The tank of a spraying drone is filled from a can through a wide neck. This part closes it, by hand and often in wet gloves. Heights are from the neck's foot.

- Neck thread: 121.6 mm outside as cut, 4 mm pitch, from 7.5 mm up to the faced rim at 22 mm. Below it, from 2.5 mm down, is a flange 122.8 mm across. The neck may be slightly out of round.
- Seal: a sponge ring, 108 to 117.6 mm across and 3 mm thick, to be squeezed by 1 mm on the rim.
- The pump draws 4 L/min, so air must get in, but no liquid may get out in flight. A 9.5 mm umbrella valve with a 2 mm stem for a 2.2 mm wall is available.
- Pesticide and fertiliser touch it. 500 a year, on a small tool.

PP resists the contents and moulds well. A threaded core that unscrews would make the tool dear for 500 caps, so the cap is moulded plain and the 4 mm thread is turned afterwards.

The thread is cut to 122.4 mm, 0.8 mm over the neck's, which allows for warmth and a neck that isn't round. Below it a plain mouth of 122.8 mm sets the cap square before the thread starts, so it doesn't cross. The lip ends at 3.5 mm, clear of the neck's flange.

The roof is at 24 mm: the 22 mm rim plus a 3 mm seal squeezed by 1 mm. A shallow recess, 1.5 mm deep, centres the seal. Twelve lobes round the skirt give wet gloves a grip.

A raised button in the middle holds the valve on its underside, where it covers three 1.2 mm holes from within. At 4 L/min air passes them at about 20 m/s, which costs only a few millibars. The finished walls are 2 to 2.5 mm, measured behind the thread, but 3 mm round the button and about 4 mm at the roof's edge and through the lobes, which are solid. The mould sees more: until the thread is cut, about 2.2 mm deep, the skirt is about 4.5 mm thick, and 6 mm at the lobes. PP can sink or leave voids there, which the thread would lay open, so the mould must hold its pressure long, and the first caps are to be sawn through at a lobe.

The model, in build123d:

```python
"""Filler cap."""

import math
from build123d import *

NECK_D = 122
NECK_H = 22
SEAL_T = 3
SEAL_SQUEEZE = 1
CAP_THREAD = NECK_D + 0.4
NECK_RELIEF = (116.4, 2.5, 7.5)
CAP_H, CAP_WALL, CAP_SKIRT, CAP_LOBES, CAP_BUTTON = 23, 2.5, 2.4, 12, (3, 2.2)  # the button on its top: height, wall
VALVE_STEM = 2
VENT_HOLE = 1.2
VENT_CIRCLE = 5.6
BASE = (Align.CENTER, Align.CENTER, Align.MIN)


def sin(a):
    return math.sin(math.radians(a))


def tan(a):
    return math.tan(math.radians(a))


def outline(corners, r=0):
    """A face through corners (x, y) or (x, y, radius), anticlockwise."""
    corners = [(c[0], c[1], c[2] if len(c) > 2 else r) for c in corners]
    if sum(a[0] * b[1] - a[1] * b[0] for a, b in zip(corners, corners[1:] + corners[:1])) < 0:
        corners.reverse()
    stops, edges = [], []
    for k, (x, y, radius) in enumerate(corners):
        here = Vector(x, y)
        back, on = ((Vector(*corners[i % len(corners)][:2]) - here).normalized() for i in (k - 1, k + 1))
        half = back.get_angle(on) / 2
        if radius:
            reach = radius / tan(half)
            stops.append((here + back * reach, here + (back + on).normalized() * (radius / sin(half) - radius), here + on * reach))
        else:
            stops.append((here, None, here))
    for (a, middle, b), (c, _, _) in zip(stops, stops[1:] + stops[:1]):
        if middle is not None:
            edges.append(Edge.make_three_point_arc(a, middle, b))
        if (c - b).length > 1e-6:
            edges.append(Edge.make_line(b, c))
    return Face(Wire(edges))


def inset(corners, by):
    """The corners of an anticlockwise outline moved inward."""
    out = []
    for k, c in enumerate(corners):
        here = Vector(*c[:2])
        a, b = (here - Vector(*corners[k - 1][:2])).normalized(), (Vector(*corners[(k + 1) % len(corners)][:2]) - here).normalized()
        moved = here + Vector(-a.Y - b.Y, a.X + b.X) * (by / (1 + a.dot(b)))
        out.append((moved.X, moved.Y, *((max(c[2] - by * math.copysign(1, a.cross(b).Z), 0.5) if c[2] else 0,) if len(c) > 2 else ())))
    return out


def lofted(faces, ruled=False):
    return Solid.make_loft([f.outer_wire() for f in faces], ruled)


def drafted(corners, z0, z1, draft, plane=Plane.XY):
    """An anticlockwise outline at z0 that leans inward on its way to z1."""
    return lofted([plane.offset(z0) * outline(corners), plane.offset(z1) * outline(inset(corners, abs(z1 - z0) * tan(draft)))], True)


def box_corners(x0, x1, y0, y1, r=0):
    return [(x0, y0, r), (x1, y0, r), (x1, y1, r), (x0, y1, r)]


def spun(profile):
    """A profile of (radius, z) revolved about z."""
    return Solid.revolve(Plane.XZ * outline(profile), 360, Axis.Z)


SEAL_D, SEAL_SEAT = (NECK_D - 14, NECK_D - 4.4), 1.5
CAP_ROOF = NECK_H + SEAL_T - SEAL_SQUEEZE
CAP_LIP = CAP_ROOF + CAP_WALL - CAP_H
CAP_GUIDE = (CAP_THREAD + 0.4, NECK_RELIEF[2])  # a plain mouth sets the cap square on the neck before its thread starts: diameter, up to
VALVE_SEAT = CAP_ROOF + CAP_WALL + CAP_BUTTON[0] - CAP_BUTTON[1]


def cap_room(mouth=CAP_THREAD, floor=CAP_THREAD):
    seat, (guide, start) = SEAL_D[1] / 2 - 0.1, CAP_GUIDE
    with BuildPart() as room:
        add(spun([(0, CAP_LIP), (guide / 2 + 0.1, CAP_LIP), (guide / 2, start), (mouth / 2, start), (floor / 2, CAP_ROOF - SEAL_SEAT), (seat, CAP_ROOF - SEAL_SEAT), (seat, CAP_ROOF),
                  (SEAL_D[0] / 2 + 1, CAP_ROOF), (SEAL_D[0] / 2 + 0.7, CAP_ROOF + 0.5), (6, CAP_ROOF + 0.5), (5.3, VALVE_SEAT), (0, VALVE_SEAT)]))
        with Locations((0, 0, VALVE_SEAT)):
            Cylinder(VALVE_STEM / 2, CAP_BUTTON[1], align=BASE)
            with PolarLocations(VENT_CIRCLE / 2, 3):
                Cylinder(VENT_HOLE / 2, CAP_BUTTON[1], align=BASE)
    return room.part


def cap_body():
    r, top = NECK_D / 2 + CAP_SKIRT, CAP_ROOF + CAP_WALL
    with BuildPart() as cap:
        add(spun([(0, CAP_LIP), (r + 0.3, CAP_LIP), (r, top, 2.2), (8.5, top), (7.5, top + CAP_BUTTON[0], 1), (0, top + CAP_BUTTON[0])]))
        for k in range(CAP_LOBES):  # grips
            add(drafted([(r - 1.6, -9, 0), (r + 2.1, -5, 3), (r + 2.1, 5, 3), (r - 1.6, 9, 0)], CAP_LIP, top - 2.5, 1.5).rotate(Axis.Z, k * 360 / CAP_LOBES))
        for side in (1, -1):  # raised lines on its top
            for a, b in (((22, 54), (15, 8)), ((15, 8), (20, -6)), ((20, -6), (10, -18)), ((10, -18), (0, -18))):
                way = Vector(side * (b[0] - a[0]), b[1] - a[1])
                add(drafted(box_corners(-0.5, way.length + 0.5, -1, 1), top - 0.5, top + 1, 10, Plane(origin=(side * a[0], a[1], 0), x_dir=way, z_dir=(0, 0, 1))))
    return cap.part


with BuildPart() as cap:
    add(cap_body())
    add(cap_room(), mode=Mode.SUBTRACT)

result = cap.part
```
